Four quadcopter arms, 8 mm thick, meet under the frame's main deck. This part closes the joint from below.

- From the frame's middle, in mm, M3 screws pass up through it at (±34, ±36), (0, ±44) and (±27, ±49). Their flanged heads are 6.9 mm across and pull 1,330 N each.
- At full thrust the arms stretch it with about 1,540 N fore and aft.
- Above it, the boards' screws sit in the deck on a 30.5 mm square (M3, heads 5.7 mm) and a 20 mm square (M2). They must go in and out with this part in place.
- The frame stands on 12 mm feet under the arms. Screw heads must stay off the floor with the feet squashed to half.
- 2,000 a year, for use on damp ground.

A flat plate is enough, because the joint only asks for clamping and for tension in one plane. It is routed from 3 mm phenolic laminate, about 77 x 110 mm.

The weakest section lies at y = 14, where two access holes leave 53 x 3 = 159 mm². There 1,540 N gives about 10 MPa. Under a flanged head the pressure is 1,330 N over 29 mm², or 45 MPa.

The thickness also fits the feet: 3 mm of plate and a 1.65 mm head leave 7.35 mm to the floor, more than the 6 mm by which a foot squashes.

The outline is widest at the outer screws, where it leaves about 1.2 mm of plate beyond each flange, and it draws in at the middle. Holes of 6.5 and 4.2 mm let the board screws' heads through.

The part in CadQuery (millimetres):

```python
"""Clamp plate."""

import cadquery as cq

PLATE_T = 3  # thickness
M3_HOLE = 3.2
MID_POST = (27, 49)
ROOT_BOLT = (34, 36)
HEEL_BOLT = (0, 44)  # where two roots meet
STACK, MINI_STACK = 30.5, 20  # the standard squares of flight boards, M3 and M2
CLAMP = [(31.5, 12.5, 3), (34.5, 17, 3), (34.5, 24, 5), (39, 36, 5), (31, 55, 4), (20, 55, 4), (11, 50, 12)]
STACK_ACCESS, MINI_ACCESS = 6.5, 4.2  # the board screws' heads pass through


def outline(corners, thickness):
    """A plate through corners (x, y, radius)."""
    body = cq.Workplane("XY").polyline([c[:2] for c in corners]).close().extrude(thickness)
    for x, y, radius in corners:
        body = body.edges(cq.selectors.NearestToPointSelector((x, y, thickness / 2))).fillet(radius)
    return body


def both_halves(half):
    """The corners of a right half, closed by their mirror image."""
    return half + [(-x, *rest) for x, *rest in reversed(half) if x]


def pair(point):
    x, y = point
    return [(x, y), (-x, y)]


def four(point):
    x, y = point
    return pair((x, y)) + pair((x, -y))


HEEL_BOLTS = [HEEL_BOLT, (0, -HEEL_BOLT[1])]
ROOT_NUTS = four(ROOT_BOLT) + HEEL_BOLTS

plate = (
    outline(both_halves([(x, -y, r) for x, y, r in reversed(CLAMP)] + CLAMP), PLATE_T)
    .faces(">Z")
    .workplane(origin=(0, 0, PLATE_T))
    .pushPoints(ROOT_NUTS + four(MID_POST))
    .hole(M3_HOLE)
    .rarray(STACK, STACK, 2, 2)
    .hole(STACK_ACCESS)
    .rarray(MINI_STACK, MINI_STACK, 2, 2)
    .hole(MINI_ACCESS)
)

result = plate
```
